A gimbal joint's hollow aluminium shaft needs a nut that clamps its bearings' inner rings and also carries an angle sensor's magnet. Datum: the face of the turning link, z toward the shaft's end.

- Shaft: M6 x 0.5 thread from z 12.8 to its end at 14.7. Cables come out of its bore.
- Bearing: the inner ring's face is at z 12.8. Touch it only inside 7.5 mm diameter. The outer ring stands still from 11.3 mm diameter outward.
- Magnet: a ring of 14 x 8.5 x 1.5 mm, bonded on after tightening. It must sit from z 13.3 to 14.8, concentric, inside a fixed circuit board with a 14.5 mm hole.

In the yaw joint the nut carries the hanging 0.29 kg pod, 57 N at 20 g. It must not disturb the magnet's field. Tightened once. Three per aircraft, 600 a year.

Brass is not magnetic, runs well on an aluminium thread and turns quickly, so the nut is turned and tapped from brass rod.

It is 2 mm high, from z 12.8 to 14.8. The face touches the inner ring only up to 7.5 mm diameter, then cones back by 0.25 mm to a 9.5 mm rim that clears the parts standing still. The rim's top at z 13.3 is the magnet's seat. Above it an 8.46 mm neck centres the 8.5 mm magnet, which has just 0.25 mm of air to the board.

The shaft gives 1.9 mm of thread, of which a relief in the nut's bore leaves 1.4 mm, nearly three turns. Taking half of that cylinder as metal, 57 N over 13 mm² is about 4 MPa.

The relief, 6.2 mm in diameter and 0.5 mm deep, lies at the clamping face, because the shaft's thread ends at that same height. Each of the two inner rings may be 0.12 mm narrow, so a nut threaded right down to its face could jam on the thread's end up to 0.24 mm short of the ring. The relief covers that and leaves 0.26 mm for the thread's runout.

A slot 1 mm wide and 0.8 mm deep crosses the neck. The shaft's end stands 0.7 mm above the slot's floor, so a flat screwdriver will not fit; it takes a ring key with two tangs. Nothing in the nut's shape keeps it from shaking loose, so it goes on with medium thread locker, sparingly, as the bearing beneath is open.

The part in FreeCAD (millimetres):

```python
"""Shaft nut."""

import FreeCAD as App
import Part
from FreeCAD import Vector

SHAFT_D = 6
RACE_W = 3.5
RACE_Z = (2.3, 9.3)
INNER_RING_D = 7.5
NUT_D, NUT_RIM, NUT_Z, NUT_STEP, NUT_TOP, NUT_SLOT = 8.5, 9.5, RACE_Z[1] + RACE_W, 13.3, 14.8, (1, 0.8)
NUT_RELIEF = (6.2, 0.5)  # diameter and depth; keeps the nut off the end of the shaft's thread when the inner rings are narrow


def spin(*profile):
    """Revolves a profile of (radius, z) about z."""
    points = [Vector(radius, 0, z) for radius, z in profile]
    face = Part.Face(Part.makePolygon(points + points[:1]))
    return face.revolve(Vector(0, 0, 0), Vector(0, 0, 1), 360)


def make_shaft_nut():
    """Driven by a two-tang ring key, and tightened once, before the encoder's magnet goes on."""
    r, nose, rim, neck = SHAFT_D / 2, INNER_RING_D / 2, NUT_RIM / 2, NUT_D / 2 - 0.02
    relief, thread_z = NUT_RELIEF[0] / 2, NUT_Z + NUT_RELIEF[1]
    nut = spin((relief, NUT_Z), (nose, NUT_Z), (rim, NUT_Z + 0.25), (rim, NUT_STEP), (neck, NUT_STEP), (neck, NUT_TOP), (r, NUT_TOP), (r, thread_z), (relief, thread_z))
    length, (width, depth) = NUT_D + 1, NUT_SLOT
    slot = Part.makeBox(length, width, depth + 1, Vector(-length / 2, -width / 2, NUT_TOP - depth))
    return nut.cut(slot)


result = make_shaft_nut()
Part.show(result)
```
